Two cameras hang under a cross bar at the bow of an underwater vehicle. This is the upper half of each camera's holder.

- Datum: the camera's axis. The body is a 76 mm cylinder, up to 1.5 kg in air.
- The bar's flat underside is 44 mm above the axis. M6 screws come down through it at ±46 mm.
- A lower half, 25 mm long along the axis, is drawn up by M6 screws, also at ±46 mm. It stops 0.5 mm short of the axis.
- A camera must come out without loosening this part from the bar.
- Sea water to 500 m, and knocks.
- 20 a year.

Because the camera must come off alone, bar and lower half each get their own pair of screws, and this part holds the threads for both. They share the same ±46 mm lines, one pair tapped from above and one from below, each 17 mm deep. The block is 43.5 mm high, so the drilled holes stay apart.

It is milled from 6061 plate and anodised: 110 mm wide, 25 mm long to match the lower half, with a half-round bed of 38 mm radius. That leaves 6 mm of metal above the camera and 5 mm between bed and thread at the thinnest place.

The lower face stops 0.5 mm above the axis. With the same gap on the other half, 1 mm remains for the screws to close, so they grip the camera and not each other.

CAD program (CadQuery, mm):

```python
"""Camera saddle."""

import math
import cadquery as cq

BOTH = (1, -1)
PITCH = {3: 0.5, 4: 0.7, 5: 0.8, 6: 1, 8: 1.25}
CLAMP_T = 25
CAMERA_R = 38
COLLAR_H, COLLAR_BOLT = 44, 46
SPLIT = 0.5


def tapped(size, depth):
    """Cutter for a tapped hole that starts at the origin and runs along +Y."""
    pitch = PITCH[size]
    r = (size - pitch) / 2
    drilled = depth + 2 * pitch
    tip = r * math.tan(math.radians(90 - 118 / 2))
    return (
        cq.Workplane("XY")
        .polyline([
            (0, -0.2),
            (size / 2, -0.2),
            (size / 2, depth),
            (r, depth),
            (r, drilled),
            (0, drilled + tip),
        ])
        .close()
        .revolve(360, (0, 0, 0), (0, 1, 0))
    )


x = COLLAR_BOLT + 9
clamp = (
    cq.Workplane("XY")
    .moveTo(0, (SPLIT + COLLAR_H) / 2)
    .rect(2 * x, COLLAR_H - SPLIT)
    .extrude(CLAMP_T / 2, both=True)
    .edges("|Z and >Y")
    .fillet(3)
    .cut(cq.Workplane("XY").circle(CAMERA_R).extrude(CLAMP_T, both=True))
)

from_below = tapped(6, 17)
from_above = from_below.rotate((0, 0, 0), (0, 0, 1), 180)
for s in BOTH:
    clamp = clamp.cut(from_below.translate((s * COLLAR_BOLT, SPLIT, 0)))
    clamp = clamp.cut(from_above.translate((s * COLLAR_BOLT, COLLAR_H, 0)))

result = clamp
```
